Wanted: the small gear on the motor of a toy quadcopter's rotor drive, 400,000 a year. It turns at up to 34,000 rpm, unlubricated, with at most 1.5 mN m.

Take the motor's front face as datum. Its 1.0 mm shaft ends 4.5 mm out and carries a straight knurl, 1.1 mm over the crests, from 2.1 to 4.1 mm. The mating wheel is acetal: module 0.4, 20°, 54 teeth, profile shift −0.35, its face from 1.7 to 4.0 mm, centres 12.6 mm apart. The reduction is 6 to 1.

The part is fitted before the motor goes into its seat, and must pass the 5.4 mm hole in the seat's end. Wires pass beyond 6.0 mm. It should need no gauge to set its depth on the shaft.

Six to one against 54 teeth means nine teeth. So few would be deeply undercut, so I shift the profile by +0.35, which matches the wheel's −0.35 and keeps the centre distance. The tips come to 4.6 mm and pass the 5.4 mm hole.

The tooth load is 1.5/1.8 = 0.83 N. On a 2.3 mm face that is about 0.83/(2.3 × 0.4 × 0.3) = 3 MPa at the root, little enough for plastic. Moulded PA6 runs quietly and dry against acetal.

The toothed length is 3.3 mm, which overlaps the wheel by 0.5 mm on each side. The 0.99 mm bore centres on the plain shaft, and the knurl bites in to carry the torque. A 0.7 mm cap closes the far end: pressed until the bore bottoms, the pinion is at its depth. The cap also takes the gate in its middle, so the melt fills the teeth evenly. A chamfer leads the shaft in.

The model, in CadQuery:

```python
"""Pinion. z = 0 is its open end, 1.2 mm out from the motor's front face, and +z points away from the motor.

MOTOR_Z and PINION_Z are the heights of the motor's front face and of the pinion's open end above a plane 1.5 mm behind that face.
"""

import math
import cadquery as cq

MODULE, PINION_TEETH, GEAR_TEETH, SHIFT, BACKLASH = 0.4, 9, 54, 0.35, 0.13
MOTOR_SHAFT_D = 1
MOTOR_SHAFT_L = 4.5
MOTOR_Z = 1.5
PINION_Z = 2.7
PINION_W = 3.3
PINION_GRIP = 0.01
PINION_CAP_D, PINION_CAP = 2.4, 0.7


def polar(r, angle):
    return r * math.cos(math.radians(angle)), r * math.sin(math.radians(angle))


def involute_wheel(teeth, shift):
    """The outline of a 20 degree spur wheel, with a tooth on +x."""
    pitch, pressure = MODULE * teeth / 2, math.radians(20)
    base, root, tip = pitch * math.cos(pressure), pitch + MODULE * (shift - 1.4), pitch + MODULE * (shift + 0.85)
    thick = MODULE * (math.pi / 2 + 2 * shift * math.tan(pressure)) - BACKLASH * teeth / (PINION_TEETH + GEAR_TEETH)

    def half(r):
        roll = math.acos(min(base / r, 1))
        return math.degrees(thick / 2 / pitch + math.tan(pressure) - pressure - math.tan(roll) + roll)

    step, middle = 360 / teeth, (base + tip) / 2
    wheel = cq.Workplane("XY").moveTo(*polar(root, -half(base)))
    for k in range(teeth):
        a = k * step
        if k > 0:
            wheel = wheel.lineTo(*polar(root, a - half(base)))
        wheel = (
            wheel.lineTo(*polar(base, a - half(base)))
            .threePointArc(polar(middle, a - half(middle)), polar(tip, a - half(tip)))
            .lineTo(*polar(tip, a + half(tip)))
            .threePointArc(polar(middle, a + half(middle)), polar(base, a + half(base)))
            .lineTo(*polar(root, a + half(base)))
        )
    return wheel.close()


def make_pinion():
    # the blind bore bottoms on the motor's shaft
    bore_r, bore_l = (MOTOR_SHAFT_D - PINION_GRIP) / 2, MOTOR_Z + MOTOR_SHAFT_L - PINION_Z
    mouth_r = (MOTOR_SHAFT_D + 0.5) / 2
    bore = (
        cq.Workplane("XZ")
        .polyline([(0, 0), (mouth_r, 0), (bore_r, mouth_r - bore_r), (bore_r, bore_l), (0, bore_l)])
        .close()
        .revolve(360, (0, 0, 0), (0, 1, 0))
    )
    cap = cq.Workplane("XY", origin=(0, 0, PINION_W)).circle(PINION_CAP_D / 2).extrude(PINION_CAP)
    return involute_wheel(PINION_TEETH, SHIFT).extrude(PINION_W).union(cap).cut(bore)


result = make_pinion()
```
